We need the ground member that ties a crossing of two rail tracks together. It lies in the concrete of a pit floor, under both tracks.

Measure from its middle, along its length. Two pit rails cross it at ±521.5 mm. Each has an 80 mm foot, held by a clip on either side; the clips' M10 x 25 screws stand 52 mm from the rail's centre, and the clips are 15 mm thick. Four legs of 80 mm square tube stand on its centreline at ±830 and ±2,498 mm and carry the upper track. On one of the two pieces, a foot for a position flag also stands on the centreline at +38 mm; it takes 40 mm along the piece and 80 mm across. A loaded wheel can put 20 kN on a leg. The legs have to stay in place while the concrete is poured.

Nothing limits its length or width. We build 20 crossings a year with two of these in each, so 40 pieces.

The concrete carries the load, so this piece only has to hold rails and legs in position and spread a leg's 20 kN. Sawn flat bar in S235 does that and welds well to the legs.

It is 100 mm wide, which leaves 10 mm beside each 80 mm leg for a fillet weld. It is 5,100 mm long, so the outer legs end 12 mm short of its ends, again for the weld. Under a leg, 100 x 100 mm of bar presses on the concrete with about 2 MPa.

The thickness is 10 mm. An M10 x 25 screw through a 15 mm clip has 10 mm left, so it uses the full thread without standing out below. Four tapped holes, at ±469.5 and ±573.5 mm, are the only machining. The clips are slotted, so each rail can be set 3 mm either way. That must be done, and the screws tightened, before the pour: the floor comes level with the rail heads and buries the clips.

CAD program (FreeCAD, mm):

```python
"""Sill."""

import FreeCAD as App
import Part
from FreeCAD import Vector

SIDES = (1, -1)
RAIL_HEAD = 43
GAUGE = 1000
RAIL_AT = (GAUGE + RAIL_HEAD) / 2
SLEEPER_T = 10
SILL_W, SILL_L = 100, 5100  # in the concrete
CLIP_AT = 52


def holes(points, diameter, depth):
    """Round holes, as cylinders to cut."""
    return [Part.makeCylinder(diameter / 2, depth, Vector(x, y, 0)) for x, y in points]


def clip_holes(along):
    return [(s * RAIL_AT + side * CLIP_AT, along) for s in SIDES for side in SIDES]


length = SILL_L
width = SILL_W
thickness = SLEEPER_T
drilled = clip_holes(0)
diameter = 10

bar = Part.makeBox(length, width, thickness, Vector(-length / 2, -width / 2, 0))
bar = bar.cut(holes(drilled, diameter, thickness))

result = bar
Part.show(result)
```
